The dirt bin of a floor robot lifts out upward and holds 50 g of hair, crumbs and dust; 100,000 a year. Heights are from the floor, y points to the rear, and the origin is under the body's centre.

It drops into a well 161.2 mm wide that starts at y −7.6 and ends in an arc of radius 91.9. Finger pockets beside it span y 8 to 43, down to z 38.5. Supports stand at z 17.5, x ±62, y 9. Air enters from a 72 by 5 mm duct at y 8.7, z 15.4, through 3 mm of foam, and a film flap closes the way in. Behind y 24.5 the fan housing reaches z 36.2. The fan's intake, at (0, 63), has a foam ring of 45 by 53 mm whose free top is at z 37.8. A filter stands over it: spigot 46.1 mm, cap 49.4 mm across, 12 mm high above the spigot's shoulder. It must stay in while the bin is emptied. A cover closes the bin, its top at z 53. There two ribs under the robot's lid hold the bin down against the foam.

The bin is moulded in ABS with 1.5 mm walls, its rim at z 51.5. It is stepped: 34 mm deep in front, and a 15 mm shelf over the fan. That gives about 200 ml for dirt.

Air rises in a chimney to z 38, so dirt in the deep part can't fall back through the inlet. The flap's tail is glued to a ledge behind it, and the opening flap throws the dirt forward, away from the filter. Behind stands a baffle 76 mm wide. The air has to go round its ends, over the deep corners, and drops its dirt there.

The outlet is 46.4 mm across. Two hooks with 0.6 mm barbs hold the filter by its cap, with 0.2 mm of room so that they always snap in. The mould reaches those barbs through notches in the outlet's edge, which the fan's foam ring then covers; it is squeezed by 1.3 mm.

Outside, a ledge at each end gives the fingers a hold, and a short rib takes the cover's catch. No slides are needed.

CAD program (CadQuery, mm):

```python
"""Bin."""

import math
import cadquery as cq

DRAFT = 0.7
SHUT_OFF = 3  # degrees, on edges along which the mould's halves shut on each other
WALL = 2  # outer shells
THIN = 1.5  # inner cases and ribs
THIN_FILLET = THIN / 2
PLAY = 0.2  # of a moulded running fit, on the diameter
SNAP_ROOM = 0.2  # past a square barb, so that it drops in
INLET = (72, 5)
INLET_CORNER = 1.5
INLET_Y = 8.7
INLET_WALL = 1.9
FAN = (0, 63)
BIN_X = 80
BIN_FRONT_Y = -7
BIN_R = 91.3
BIN_CORNER = 6
BIN_STEP_Y = 23.8
BIN_Z = 17.5
BIN_SHELF_Z = 36.5
BIN_TOP = 51.5
SHELF_TOP = BIN_SHELF_Z + THIN
GRIP_Y, GRIP = 31, (2.5, 14)  # a ledge at each end, in line with the bin's centre of mass
BAFFLE_Y, BAFFLE_W = 27, 76
FLAP_TAIL = (40, 5)
FILTER_H = 9.6
OUTLET_R = 23.2
FRAME_T = 1.2
FILTER_CAP_R = 24.7
FILTER_Z = SHELF_TOP + FRAME_T
FILTER_TOP = FILTER_Z + FILTER_H
FILTER_HOOK_W, FILTER_HOOK_BARB, FILTER_HOOK_Z = 6, 0.6, FILTER_TOP + FRAME_T + SNAP_ROOM  # two hooks on the bin's shelf hold the filter by its cap
CLASP_X = 81.5
CLASP_Y = 16
CLASP_Z = 42
FAR = 300  # beyond the whole body


def lean(height, draft=DRAFT):
    """How far a drafted face leans over that height."""
    return abs(height) * math.tan(math.radians(draft))


def prism(outline, z0, z1, draft=DRAFT):
    """Extrudes an outline from z0 with draft: it narrows toward z1."""
    return cq.Workplane("XY", origin=(0, 0, z0)).placeSketch(outline).extrude(z1 - z0, taper=draft)


def block(spots, size, z0, z1, corner=0, draft=DRAFT):
    """Drafted ribs or pockets that have their size at z0."""
    outline = cq.Sketch().push(spots).rect(*size).reset()
    if corner:
        outline = outline.vertices().fillet(corner).reset()
    return prism(outline, z0, z1, draft)


def hook(profile, width, z0, z1):
    """A snap arm from its (x, z) profile, narrowing from its root at z0."""
    arm = cq.Workplane("XZ").polyline(profile).close().extrude(width, both=True)
    return arm.intersect(block([(0, 0)], (FAR, width), z0, z1))


def level(z):
    """Picks the edges that lie at the height z."""
    return lambda edge: all(abs(edge.positionAt(t).z - z) < 0.01 for t in (0, 0.5, 1))


def rooted(body, z, radius):
    """A body that stands on a floor at z, with a fillet round its root."""
    plate = cq.Workplane("XY", origin=(0, 0, z - FAR)).box(FAR, FAR, FAR, centered=(True, True, False))
    return (
        plate.union(body)
        .edges()
        .filter(level(z))
        .filter(lambda edge: edge.Length() < FAR - 1)
        .fillet(radius)
        .cut(plate)
    )


def bin_outline(grow):
    return (
        cq.Sketch()
        .circle(BIN_R + grow)
        .push([(0, BIN_FRONT_Y - grow + FAR / 2)])
        .rect(2 * (BIN_X + grow), FAR, mode="i")
        .reset()
        .vertices()
        .fillet(BIN_CORNER + grow)
        .reset()
    )


def bin_body(inset):
    """The bin's stepped shape, less `inset` all round: deep at the front, shallow over the fan."""
    deep_z, shelf_z = BIN_Z + inset, BIN_SHELF_Z + inset
    top = bin_outline(-inset).moved(cq.Location((0, 0, BIN_TOP)))
    bottom = bin_outline(-inset - lean(BIN_TOP - deep_z)).moved(cq.Location((0, 0, deep_z)))
    body = (
        cq.Workplane("XY")
        .placeSketch(bottom, top)
        .loft(ruled=True)
        .cut(block([(0, BIN_STEP_Y - inset + FAR / 2)], (FAR, FAR), deep_z, shelf_z))
    )
    step = body.edges().filter(level(shelf_z)).sort(lambda edge: edge.Center().y)[0]
    body = step.fillet(THIN_FILLET + inset)
    deep = body.edges().filter(level(deep_z)).vals()
    back = body.edges().filter(level(shelf_z)).sort(lambda edge: edge.Center().y).vals()[-1]
    return body.newObject([*deep, back]).fillet(THIN + THIN_FILLET - inset)


def bin_room():
    """The inlet rises in a chimney; the flap's ledge lies behind it, so that the dirt is thrown forward, away from the filter."""
    floor, ledge_x = BIN_Z + THIN, (FLAP_TAIL[0] + THIN) / 2
    x, y = [s / 2 + THIN for s in INLET]
    front, back = INLET_Y - y, INLET_Y + y
    plan = (
        cq.Sketch()
        .polygon([
            (-x, front), (x, front), (x, back), (ledge_x, back), (ledge_x, BAFFLE_Y),
            (-ledge_x, BAFFLE_Y), (-ledge_x, back), (-x, back), (-x, front),
        ])
        .vertices(cq.selectors.BoxSelector((-ledge_x - 1, back - 1, -1), (ledge_x + 1, back + 1, 1)))
        .fillet(THIN_FILLET)
        .reset()
        .vertices("<X or >X")
        .fillet(INLET_CORNER + THIN)
        .reset()
    )
    return bin_body(THIN).cut(rooted(prism(plan, floor, SHELF_TOP), floor, THIN_FILLET))


def ledge_hollow():
    """The room under the flap's ledge, from the chimney back past the bin's step."""
    front = INLET_Y + INLET[1] / 2 + INLET_WALL
    hollow = block([(0, front + 10)], (FLAP_TAIL[0] - THIN, 20), BIN_Z, BIN_SHELF_Z, corner=THIN)
    return hollow.faces(">Z").edges().fillet(THIN_FILLET)


def filter_hook():
    face, ledge, tip = FILTER_CAP_R, FILTER_HOOK_Z, BIN_TOP - PLAY
    barb, root = FILTER_CAP_R - FILTER_HOOK_BARB, face + lean(ledge - SHELF_TOP, SHUT_OFF)
    return hook([(root, SHELF_TOP), (root + FRAME_T + 0.05, SHELF_TOP), (face + FRAME_T, tip), (face + 0.1, tip), (barb, ledge + 0.2), (barb, ledge), (face, ledge)], FILTER_HOOK_W, SHELF_TOP, tip)


def filter_hook_windows(top):
    """Two notches in the outlet's edge, under the barbs; the fan's gasket shuts them."""
    slant = lean(FILTER_HOOK_Z - BIN_SHELF_Z, SHUT_OFF)
    return block([FAN], (2 * (FILTER_CAP_R + slant), FILTER_HOOK_W + 2 * slant), BIN_SHELF_Z, top, draft=SHUT_OFF)


tray = (
    bin_body(0)
    .union(block([(s * BIN_X, CLASP_Y) for s in (1, -1)], (2 * (CLASP_X - BIN_X), WALL), BIN_TOP, CLASP_Z))
    .union(block([(s * BIN_X, GRIP_Y) for s in (1, -1)], (2 * GRIP[0], GRIP[1]), BIN_TOP, BIN_TOP - WALL, corner=1))
    .cut(bin_room())
    .cut(ledge_hollow())
    .cut(block([(0, INLET_Y)], INLET, BIN_Z, SHELF_TOP, corner=INLET_CORNER))
)

# a baffle leads the air over the deep ends of the bin, where it drops its dirt
baffle = block([(0, BAFFLE_Y)], (BAFFLE_W, THIN), SHELF_TOP, BIN_TOP - PLAY)
tray = tray.union(rooted(baffle, SHELF_TOP, THIN_FILLET))

# outlet, and the filter's hooks
outlet = cq.Workplane("XY", origin=(*FAN, BIN_SHELF_Z)).circle(OUTLET_R).extrude(THIN)
tray = tray.cut(outlet).cut(filter_hook_windows(SHELF_TOP))
for angle in (0, 180):
    tray = tray.union(filter_hook().rotate((0, 0, 0), (0, 0, 1), angle).translate((*FAN, 0)))

result = tray
```
